Watertight lower half of a floating robot's bird-shaped body. Origin: base centre under the rotor axis; x aft, z up, mm.

- Base: x −114 to 128, 112 wide; four M4 bolts from below at (±70, ±40).
- Upper body: wavy edge, z 34 to 58 at the flanks, 67 at mid-breast; 0.5 gap, 3 mm sponge cord. Its 8 mm posts end at z 8, at (−84, ±40), (53, ±38), (106, ±17); M3 sealing screws from below.
- Bearing cartridges, z 26.5: spigot 19, y ±31 to ±55; flange 30; three 2.2 screws on a 24 circle.
- Gearmotor feet, 46 x 16: (−30, −10.5, 7), (30, 10.5, 7); two M3 screws each, 36 apart, at y −7.5 and 7.5. Leads must not reach their 32 mm gears.
- Gear covers, separate, shut the gears' inboard side: one 2.2 screw each, from above, at (−15, −28.7, 44.9), (15, 28.7, 44.9).
- Board: x −80, z 10, M3 on 40 x 56.
- Battery 37 x 68 x 19: x 81, z 4; held down by a bar on two M3 posts, x 57.9 and 104.1, z 23.
- Button 12: breast, z 50.
- IP67; 35 N sideways at rotor radius 79.
- 20 yearly.

Nearly every neighbour bolts to this shell, so I print it in PA12: bosses, beds and barrels then cost no extra pieces, and 20 a year would not pay for a mould. The print is porous and rough. It is therefore sealed with epoxy, the cartridges' bores are reamed and the screw seats faced.

Walls and floor are 2 mm. The rim thickens to 5.6 mm to hold a groove 2.8 wide and 1.5 deep, which with the 0.5 gap squeezes the cord by a third.

Each cartridge slides 24 mm into a barrel with 2.5 mm walls, which takes the rotor's tilting load, and a web ties the barrel to the floor. A hood round each gear pair joins the same web and is open inboard, so the gears can be fitted; a screwed cover then shuts it and keeps the leads out.

Fences at the ends of the motor feet stop them 0.5 mm either way as the mesh is set. Screw columns have flared cups that lead the upper body's posts in. The button sits on a flat 4 mm wall in a flared recess.

CAD program (CadQuery, mm):

```python
"""Lower body."""

import math
import cadquery as cq

SIDES = (-1, 1)  # port, starboard
FLIP = cq.Location((0, 0, 0), (1, 0, 0), 180)
FAR = 400  # reach of cutting bodies
AXLE_H = 26.5
BOLTS = (140, 80)  # body to float
BOLT_PLACES = [(a * BOLTS[0] / 2, b * BOLTS[1] / 2) for a in SIDES for b in SIDES]
BODY_ROWS = [  # height, breast, tail, half width, fullness of the plan in front and behind
    (0, -114, 128, 56, 5, 3),
    (15, -115, 128, 56, 5, 3),
    (30, -115, 128, 56, 5, 3),
    (44, -115, 125, 55.5, 4.8, 3),
    (57, -115, 116, 53.5, 4.4, 2.8),
    (69, -113, 100, 49, 3.8, 2.6),
    (79, -106, 81, 42, 3.2, 2.5),
    (87, -89, 60, 32, 2.9, 2.4),
    (92, -70, 42, 24, 2.6, 2.3),
    (95, -50, 24, 15, 2.4, 2.3),
    (96, -34, 12, 9, 2.3, 2.3),
]
WAVE_ROWS = [  # the joint of lower and upper body: x, height at the flanks, rise to the middle
    (-130, 34, 33), (-110, 34, 33), (-90, 33.5, 30), (-70, 38, 20), (-50, 50, 10), (-30, 56, 4), (-10, 58, 2),
    (10, 58, 2), (30, 55, 2), (50, 47, 2), (70, 37.5, 2), (90, 37, 4), (110, 44, 4), (130, 46, 4), (150, 46, 4),
]
WAVE_BELL = [(0, 1), (12, 0.94), (24, 0.73), (36, 0.4), (48, 0.08), (60, 0), (72, 0)]  # share of that rise, from the middle out
SHELL_T, FLOOR_T = 2, 2
RIM_W = 5.6
RIM_H = 3.5
GROOVE_IN = 1.4
GROOVE_W = 2.8
GROOVE_DEPTH = 1.5
PLAY = 0.3
BUTTON_H, BUTTON_X, BUTTON_WELL, BUTTON_HOLE, BUTTON_WALL, BUTTON_PAD = 50, -111, 15.5, 12.2, 4, 21
BUTTON_FLARE = 2.5  # from this height above its floor the well opens at 45 degrees
COLUMNS = [(x, s * y) for x, y in ((-84, 40), (53, 38), (106, 17)) for s in SIDES]  # body screws
COLUMN_D, COLUMN_H, COLUMN_CUP, POST_D = 12, 8, (2, 0.7), 8  # the cup's depth and flare lead the post in
COLUMN_WELL, COLUMN_BORE = (8, 3), 3.2  # spot face and drilled hole for a sealing screw
BOLT_BOSS, BOSS_D = (11, 12), 8
INSERT_HOLES = {3: 4, 4: 5.6}  # for heat-set inserts, by thread; their knurls are 4.6 and 6.3
TAP_PILOT = 1.8
DRIVES = [cq.Location((0, 0, AXLE_H), (0, 0, 1), turn) * cq.Location((0, 0, 0), (1, 0, 0), 90) for turn in (0, 180)]
MOTOR_Z = 16.5
MODULE = 1
TEETH = 30
CENTRES = MODULE * TEETH
PINION_HUB, PINION_Z = (10, 5), 19.5
HOOD_R, HOOD_T, HOOD_END, HOOD_WEB, HOOK = 17.2, 1.2, 17, (20, 2), (4, 8)  # hood over each pair of gears, and the hook for the leads beside it
HOOD_EDGE, HOOD_SLIT = PINION_Z + PINION_HUB[1] - PLAY / 2, 10.5  # the teeth pass its end wall in a slit, which the other drive's motor hides
COVER_T = 1
COVER_BOSS = (5, 6)
SHEET_T = 2
BRACKET_W = 46
BRACKET_FOOT = 16
BRACKET_H = 19.5
BRACKET_HOLES, BRACKET_HOLE_IN, FENCE, MESH_SET = 36, 11, 2, 1  # slots in the foot set the gears' backlash
BED, BED_POCKET = (BRACKET_W + MESH_SET + 2 * FENCE, BRACKET_FOOT + FENCE, AXLE_H - BRACKET_H + SHEET_T), (28, 15)  # under the foot, hollow between its screws
HOUSING_D, HOUSING_FLANGE, HOUSING_L, HOUSING_SEAT = 30, 10, 34, 55
HOUSING_SPIGOT = 19
HOUSING_CIRCLE = 24
HOUSING_PAD = (33, 3)
HOUSING_BOSS = (7, 12)
BARREL_D = 24
HOUSING_Z = HOUSING_SEAT + HOUSING_FLANGE - HOUSING_L
HOUSING_PLACES = [(HOUSING_CIRCLE / 2 * math.cos(a), HOUSING_CIRCLE / 2 * math.sin(a)) for a in map(math.radians, (90, 210, 330))]
BOARD_AT = (-80, 0, 10)
BOARD_SCREWS = (40, 56)
BOARD_PLACES = [(a * BOARD_SCREWS[0] / 2, b * BOARD_SCREWS[1] / 2) for a in SIDES for b in SIDES]
PACK_X = 81
PACK = (37, 68, 19)
PACK_PAD_SET = 2
PACK_POSTS = 46.2
PACK_RIB = (24, 1.6, 9)
PACK_TOP = FLOOR_T + PACK_PAD_SET + PACK[2]


def plan_points(z, breast, tail, half, front, rear, count=40):
    """Points round one level of the body: a superellipse, fuller at the breast than at the tail."""
    points = []
    for k in range(count):
        c, s = math.cos(2 * math.pi * k / count), math.sin(2 * math.pi * k / count)
        n = front if c < 0 else rear
        r = (abs(c) ** n + abs(s) ** n) ** (-1 / n)
        points.append(cq.Vector((breast + tail) / 2 + (tail - breast) / 2 * r * c, half * r * s, z))
    return points


def trunk(inset=0.0):
    """The bird's trunk, or the same form so far inside its skin."""
    _, nose, end, width, *_ = BODY_ROWS[2]
    middle, levels = (nose + end) / 2, []
    for z, breast, tail, half, front, rear in BODY_ROWS:
        ends = [middle + (x - middle) * (1 - inset / (end - middle)) for x in (breast, tail)]
        points = plan_points(z * (1 - inset / BODY_ROWS[-1][0]), *ends, half * (1 - inset / width), front, rear)
        levels.append(cq.Wire.assembleEdges([cq.Edge.makeSpline(points, periodic=True, parameters=list(range(len(points) + 1)))]))
    return cq.Workplane(obj=cq.Solid.makeLoft(levels))


def under_wave(lift=0.0):
    """All that lies below the wavy joint, raised by lift square to its slope."""
    bell = [(-y, share) for y, share in WAVE_BELL[:0:-1]] + WAVE_BELL
    grid = [[cq.Vector(x, y, flank + rise * share) for y, share in bell] for x, flank, rise in WAVE_ROWS]
    chord = lambda line, k: line[min(k + 1, len(line) - 1)] - line[max(k - 1, 0)]
    sections = []
    for i, row in enumerate(grid):
        x = row[0].x
        top = [p + cq.Vector(0, 0, lift / chord([r[j] for r in grid], i).cross(chord(row, j)).normalized().z) for j, p in enumerate(row)]
        feet = [top[-1], cq.Vector(x, top[-1].y, lift - 10), cq.Vector(x, top[0].y, lift - 10), top[0]]
        edges = [cq.Edge.makeSpline(top, parameters=list(range(len(top)))), *(cq.Edge.makeLine(a, b) for a, b in zip(feet, feet[1:]))]
        sections.append(cq.Wire.assembleEdges(edges))
    return cq.Workplane(obj=cq.Solid.makeLoft(sections))


BUTTON = cq.Location((BUTTON_X, 0, BUTTON_H), (0, 1, 0), -90)
UPRIGHT = cq.Location((0, 0, 0), (1, 0, 0), -90)  # in a drive's frame: z turned upward
FOOT_PLACES = [cq.Location((s * BRACKET_HOLES / 2 - CENTRES, -BRACKET_H, MOTOR_Z + SHEET_T - BRACKET_HOLE_IN)) * UPRIGHT for s in SIDES]
COVER_PLACE = cq.Location((-CENTRES / 2, HOOD_R + HOOD_T, (HOOD_EDGE + HOUSING_Z + HOOD_WEB[1]) / 2)) * UPRIGHT  # on the hood, over the gap between the gears
BED_PLACE = cq.Location((-CENTRES, -AXLE_H, MOTOR_Z + SHEET_T - BRACKET_FOOT / 2)) * UPRIGHT
BAR_PLACES = [(PACK_X + s * PACK_POSTS / 2, 0, PACK_TOP) for s in SIDES]
BOARD_BOSSES = [(BOARD_AT[0] + x, y, BOARD_AT[2]) for x, y in BOARD_PLACES]


def block(x0, x1, z0=-FAR / 2, z1=FAR / 2):
    """A cutting body across the whole bird."""
    return cq.Workplane(obj=cq.Solid.makeBox(x1 - x0, FAR, z1 - z0, cq.Vector(x0, -FAR / 2, z0)))


def rod(place, d, z0, z1):
    return cq.Solid.makeCylinder(d / 2, z1 - z0, cq.Vector(0, 0, z0)).moved(place)


def cone(place, r0, r1, z0, z1):
    return cq.Solid.makeCone(r0, r1, z1 - z0, cq.Vector(0, 0, z0)).moved(place)


def insert_holes(places, thread, length):
    """Holes for heat-set inserts, 1 deeper than the insert."""
    return [rod(p, INSERT_HOLES[thread], -length - 1, 0) for p in places]


def gear_case(z0, z1, inset=0.0):
    """In a drive's frame: the outline round both gears, down to the underside, or the room so far within it."""
    r = HOOD_R + HOOD_T - inset
    return (
        cq.Workplane("XY", origin=(0, 0, z0))
        .moveTo(-CENTRES - r, -AXLE_H)
        .lineTo(-CENTRES - r, 0)
        .threePointArc((-CENTRES - r * math.sqrt(0.5), r * math.sqrt(0.5)), (-CENTRES, r))
        .lineTo(HOOD_END - inset, r)
        .lineTo(HOOD_END - inset, -AXLE_H)
        .close()
        .extrude(z1 - z0)
    )


def gear_slit():
    """Room for the shaft gear's teeth in the end walls of hood and cover."""
    return cq.Solid.makeBox(HOOD_T, HOOD_SLIT, HOUSING_Z - HOOD_EDGE + COVER_T, cq.Vector(HOOD_END - HOOD_T, -HOOD_SLIT / 2, HOOD_EDGE - COVER_T))


def gear_hood():
    """In a drive's frame: a case over both gears, open inboard, the barrel round the bearing housing, and the web that ties both to the floor."""
    web = HOUSING_Z + HOOD_WEB[1]
    return (
        gear_case(HOOD_EDGE, web)
        .cut(gear_case(HOOD_EDGE, web - COVER_T, HOOD_T))
        .cut(gear_slit())
        .union(rod(COVER_PLACE, COVER_BOSS[0], -COVER_BOSS[1], 0))
        .cut(rod(COVER_PLACE, TAP_PILOT, COVER_T - COVER_BOSS[1], 0))
        .union(cq.Solid.makeBox(HOOD_WEB[0], AXLE_H, HOOD_WEB[1], cq.Vector(-HOOD_WEB[0] / 2, -AXLE_H, HOUSING_Z)))
        .union(rod(cq.Location((0, 0, 0)), BARREL_D, HOUSING_Z, HOUSING_SEAT - HOUSING_BOSS[1]))
        # holds the leads that pass over the barrel
        .union(cq.Solid.makeBox(HOOK[0], HOOD_T, HOOK[1], cq.Vector(-HOOK[0] / 2, HOUSING_PAD[0] / 2 - HOOD_T, web)))
    )


def floor_fittings():
    # short columns of the body screws, each with a cup for the upper body's post
    floor = cq.Workplane("XY").pushPoints(COLUMNS).circle(COLUMN_D / 2).extrude(COLUMN_H + COLUMN_CUP[0])
    cups = [
        cone(cq.Location((x, y, COLUMN_H)), POST_D / 2 + PLAY, POST_D / 2 + PLAY + COLUMN_CUP[1], 0, COLUMN_CUP[0])
        for x, y in COLUMNS
    ]
    floor = floor.cut(cq.Workplane("XY").newObject(cups))
    # bosses for the hull bolts, the board and the battery bar, and ribs at the battery's ends
    floor = floor.pushPoints(BOLT_PLACES).circle(BOLT_BOSS[0] / 2).extrude(BOLT_BOSS[1])
    bosses = [rod(cq.Location((x, y, 0)), BOSS_D, 0, z) for x, y, z in BOARD_BOSSES + BAR_PLACES]
    floor = floor.union(cq.Workplane("XY").newObject(bosses))
    floor = (
        floor.pushPoints([(PACK_X, s * (PACK[1] / 2 + PACK_RIB[1] / 2 + 2 * PLAY)) for s in SIDES])
        .rect(PACK_RIB[0], PACK_RIB[1])
        .extrude(PACK_RIB[2])
    )
    # a bed between two fences for each motor bracket
    upward = (True, True, False)
    bed = (
        cq.Workplane("XY")
        .box(*BED, centered=upward)
        .cut(cq.Workplane("XY").box(*BED_POCKET, BED[2], centered=upward))
        .cut(cq.Workplane("XY", origin=(0, 0, AXLE_H - BRACKET_H)).box(BRACKET_W + MESH_SET, BED[1], SHEET_T, centered=upward))
    )
    floor = floor.union(cq.Workplane("XY").newObject([bed.val().moved(d * BED_PLACE) for d in DRIVES]))
    hood = gear_hood()
    floor = floor.union(cq.Workplane("XY").newObject([hood.val().moved(d) for d in DRIVES]))
    return floor.intersect(block(-FAR, FAR, FLOOR_T))


def lower_body_holes():
    holes = []
    for x, y in COLUMNS:
        holes.append(rod(cq.Location((x, y, 0)), COLUMN_WELL[0], 0, COLUMN_WELL[1]))
        holes.append(rod(cq.Location((x, y, 0)), COLUMN_BORE, 0, COLUMN_H))
    holes += insert_holes([cq.Location((x, y, 0)) * FLIP for x, y in BOLT_PLACES], 4, 8)
    holes += insert_holes([cq.Location(p) for p in BOARD_BOSSES + BAR_PLACES] + [d * p for d in DRIVES for p in FOOT_PLACES], 3, 4)
    # seats of the bearing housings, with a lead-in for the O-ring
    for d in DRIVES:
        holes.append(rod(d, HOUSING_D + 1, HOUSING_SEAT, HOUSING_SEAT + HOUSING_FLANGE))
        holes.append(rod(d, HOUSING_SPIGOT, HOUSING_Z, HOUSING_SEAT))
        holes.append(cone(d, HOUSING_SPIGOT / 2 - 0.25, HOUSING_SPIGOT / 2 + 0.5, HOUSING_SEAT - 1.8, HOUSING_SEAT))
        for x, y in HOUSING_PLACES:
            holes.append(rod(d * cq.Location((x, y, 0)), TAP_PILOT, HOUSING_SEAT - HOUSING_BOSS[1] + 3, HOUSING_SEAT))
    holes.append(rod(BUTTON, BUTTON_WELL, 0, BUTTON_PAD))
    holes.append(rod(BUTTON, BUTTON_HOLE, -BUTTON_WALL, 0))
    holes.append(cone(BUTTON, BUTTON_WELL / 2, BUTTON_WELL / 2 + BUTTON_WALL, BUTTON_FLARE, BUTTON_FLARE + BUTTON_WALL))
    return cq.Workplane("XY").newObject(holes).combine()


def make_lower_body():
    over_floor = block(-FAR, FAR, FLOOR_T)
    boss_z = HOUSING_SEAT - HOUSING_BOSS[1]
    pads = [*[rod(d, HOUSING_PAD[0], HOUSING_SEAT - HOUSING_PAD[1], FAR) for d in DRIVES], *[rod(d, BARREL_D, boss_z, FAR) for d in DRIVES],
            *[rod(d * cq.Location((x, y, 0)), HOUSING_BOSS[0], boss_z, FAR) for d in DRIVES for x, y in HOUSING_PLACES], rod(BUTTON, BUTTON_PAD, -BUTTON_WALL, FAR)]
    room = over_floor.cut(cq.Workplane("XY").newObject(pads))
    return (
        trunk()
        .intersect(under_wave())
        .cut(trunk(GROOVE_IN).cut(under_wave(-GROOVE_DEPTH)).cut(trunk(GROOVE_IN + GROOVE_W)))
        .cut(trunk(SHELL_T).intersect(under_wave(-RIM_H)).intersect(room))
        .cut(trunk(RIM_W).intersect(room))
        .union(floor_fittings(), glue=True)
        .cut(lower_body_holes())
    )


result = make_lower_body()
```
